A 7.5 kg battery pack, 176 mm wide and 130 mm high, with its edges rounded to 5 mm, slides along a level steel shelf in a mobile robot and plugs itself into a socket at the far end. About 40 mm before that end, it needs a guide that steers it sideways to the socket and keeps it from lifting. The shelf has M4 threads 107 mm to each side of the pack's centre line, the frame walls stand 157 mm to each side, and a deck, with a 256 mm wide hatch over the guide, lies 157 mm above the shelf; if the robot is laid on its side, the guide takes half the pack's weight, and the pack is exchanged many times in the life of each of the 100 robots a year.

Steering from both sides and holding down from above can all be done by one hoop. It is a 30 mm wide strip of 1.9 mm mild steel, laser cut and bent four times, with a foot at each side for one M4 screw.

Inside, it is 178.4 mm wide and 131.2 mm high. That leaves 1.2 mm at each side and on top: enough for the pack to slide freely, and little enough for a socket with floating contacts to find its place.

The feet turn outward, so the screws stay out of the pack's way and can be reached from above. The hoop's top is 133 mm over the shelf, well under the deck.

With the robot on its side, 37 N at half height on one leg gives 37 x 65 / 15.3 = 157 MPa across the foot's screw hole, even without help from the other leg. Zinc plating suits a sliding contact better than paint, which would scrape off.

CAD program (CadQuery, mm):

```python
"""Battery strap. A hoop that leads the battery's nose to its socket and keeps it down.
z = 0 is the ground under the robot, 192.9 below the shelf's top; the battery slides in along +x, with its centre line at y = 0."""

import cadquery as cq

THIN = 1.9
CLEAR = {3: 3.4, 4: 4.5, 5: 5.5, 6: 6.6, 10: 11, 12: 13}  # clearance holes
END_WALL_Z = 191
BATTERY_W = 176
BATTERY_H = 130
BATTERY_PLAY = 1.2
STRAP_W = 30
STRAP_FOOT = 28
BATTERY_Z = END_WALL_Z + THIN
STRAP_Z = BATTERY_Z + BATTERY_H + BATTERY_PLAY
STRAP_SCREW_Y = BATTERY_W / 2 + 19
SIDES = (1, -1)  # left, right


y, top = BATTERY_W / 2 + BATTERY_PLAY, STRAP_Z

# The left half of the bent sheet: bends are THIN inside and 2 * THIN outside
strap = (
    cq.Workplane("YZ")
    .moveTo(0, top)
    .lineTo(y - THIN, top)
    .tangentArcPoint((y, top - THIN), relative=False)
    .lineTo(y, BATTERY_Z + 2 * THIN)
    .tangentArcPoint((y + 2 * THIN, BATTERY_Z), relative=False)
    .lineTo(y + STRAP_FOOT, BATTERY_Z)
    .lineTo(y + STRAP_FOOT, BATTERY_Z + THIN)
    .lineTo(y + 2 * THIN, BATTERY_Z + THIN)
    .tangentArcPoint((y + THIN, BATTERY_Z + 2 * THIN), relative=False)
    .lineTo(y + THIN, top - THIN)
    .tangentArcPoint((y - THIN, top + THIN), relative=False)
    .lineTo(0, top + THIN)
    .close()
    .extrude(STRAP_W / 2, both=True)
    .mirror("XZ", union=True)
)

screw_holes = (
    cq.Workplane("XY", origin=(0, 0, BATTERY_Z))
    .pushPoints([(0, s * STRAP_SCREW_Y) for s in SIDES])
    .circle(CLEAR[4] / 2)
    .extrude(2 * THIN, both=True)
)

result = strap.cut(screw_holes)
```
